Turned by a sliding handle, this screw closes a bench vise by pulling its moving jaw toward a fixed nut. Distances run back from the underside of its head.

- Thrust washer: 17 mm bore, 40 outside, 3 thick, under the head.
- Jaw: a plain bore of 16.5 mm, from 3 to 22 mm.
- Then a washer, a spring and a washer, all for a 16 mm shaft, ending at 39.4; a DIN 471 circlip, 16 x 1, holds them.
- Nut: Tr 16 x 4, right hand, from 53 to 93 mm when shut. The screw moves 110 mm forward and the nut must stay fully engaged.
- Cover over the thread ends at 240 mm.
- Handle: a 12 mm bar sliding across the head, with end caps 34 mm across that must clear the thrust washer.
- Load: 11.9 kN of pull, 40 N m at the head.
- Greased thread, damp workshop; 4,000 a year.

Pull and torque together call for medium carbon steel. I turn the screw from C45 bar, cross-drill it and zinc plate it.

At full opening the nut's rear is 203 mm back. A length of 215 mm, less 6.5 for the plain tip and lead-in, keeps full thread to 208.5. The shank stays 16 mm for 44 mm, with the circlip's groove, 15.2 mm across, near its end.

A run-out 6 mm long lets the threading tool stop before the shank. At 11.4 mm across it is the smallest loaded section: 11.9 kN over 102 mm² is 117 MPa. Its corners are rounded to 2 mm because it carries the whole pull.

The head is 26 mm across and 29 long, with a 12.5 mm eye for the bar. The eye sits 18 mm up, so a cap of 17 mm radius passes the thrust washer with 1 mm to spare, or about 0.6 mm with the bar's play in the eye.

CAD program (CadQuery, mm):

```python
"""Lead screw. The head stands on z = 0, the thread points down."""

from math import radians, tan
import cadquery as cq

FRONT_X = 42
TONGUE_T = 19
HEAD_D = 26
HEAD_L = 29
HEAD_CHAMFER = 2.5
EYE_D = 12.5
EYE_AT = 18
THRUST_T = 3
SCREW_D, PITCH, FLANK, CREST_GAP, GROOVE_TIP = 16, 4, 15, 0.25, 1.4  # ISO 2904 Tr 16 x 4 7H/7e, self-locking
SCREW_L, SHANK_L, TIP_L, TIP_D = 215, 44, 4, 11
RUNOUT_D, RUNOUT_L, RUNOUT_R = 11.4, 6, 2  # rounded, since it carries the whole pull
SPRING_L = 15
SEAT_T = 1.2
CLIP_D, CLIP_T, CLIP_GROOVE = 15.2, 1, 1.1  # DIN 471 circlip for a 16 shaft, and its groove
HEAD_X = FRONT_X + THRUST_T
WALL_X = FRONT_X - TONGUE_T
SPRING_X = WALL_X - SEAT_T - SPRING_L
CLIP_X = SPRING_X - SEAT_T - CLIP_T
NUT_BORE = SCREW_D - PITCH
ROOT_D = NUT_BORE - 2 * CREST_GAP


def thread_groove(root_d, mouth_d):
    """One right-hand turn of the trapezoidal groove about Z."""
    tip = GROOVE_TIP / 2
    mouth = tip + abs(mouth_d - root_d) / 2 * tan(radians(FLANK))
    helix = cq.Wire.makeHelix(PITCH, PITCH, root_d / 2)
    return (
        cq.Workplane("XZ")
        .polyline([(root_d / 2, -tip), (mouth_d / 2, -mouth), (mouth_d / 2, mouth), (root_d / 2, tip)])
        .close()
        .sweep(helix, isFrenet=True)
    )


r, tip, runout = SCREW_D / 2, TIP_D / 2, -SHANK_L - RUNOUT_L
clip = CLIP_X - HEAD_X
screw = (
    cq.Workplane("XZ")  # tip, lead-in, shank, head
    .moveTo(0, -SCREW_L)
    .lineTo(tip, -SCREW_L)
    .lineTo(tip, TIP_L - SCREW_L)
    .lineTo(r, TIP_L - SCREW_L + r - tip)
    .lineTo(r, runout)
    .lineTo(RUNOUT_D / 2 + RUNOUT_R, runout)
    .tangentArcPoint((-RUNOUT_R, RUNOUT_R))
    .lineTo(RUNOUT_D / 2, -SHANK_L - RUNOUT_R)
    .tangentArcPoint((RUNOUT_R, RUNOUT_R))
    .lineTo(r, -SHANK_L)
    .lineTo(r, clip)
    .lineTo(CLIP_D / 2, clip)
    .lineTo(CLIP_D / 2, clip + CLIP_GROOVE)
    .lineTo(r, clip + CLIP_GROOVE)
    .lineTo(r, 0)
    .lineTo(HEAD_D / 2, 0)
    .lineTo(HEAD_D / 2, HEAD_L)
    .lineTo(0, HEAD_L)
    .close()
    .revolve(360, (0, 0, 0), (0, 1, 0))
    .faces(">Z")
    .edges()
    .chamfer(HEAD_CHAMFER)
)

eye = cq.Workplane("YZ", origin=(0, 0, EYE_AT)).circle(EYE_D / 2).extrude(HEAD_D, both=True)
screw = screw.cut(eye)

groove = thread_groove(ROOT_D, SCREW_D + 1).val()
thread = (
    cq.Workplane("XY")
    .pushPoints([(0, 0, z) for z in range(-SCREW_L, runout, PITCH)])
    .eachpoint(lambda loc: groove.moved(loc))
)

result = screw.cut(thread)
```
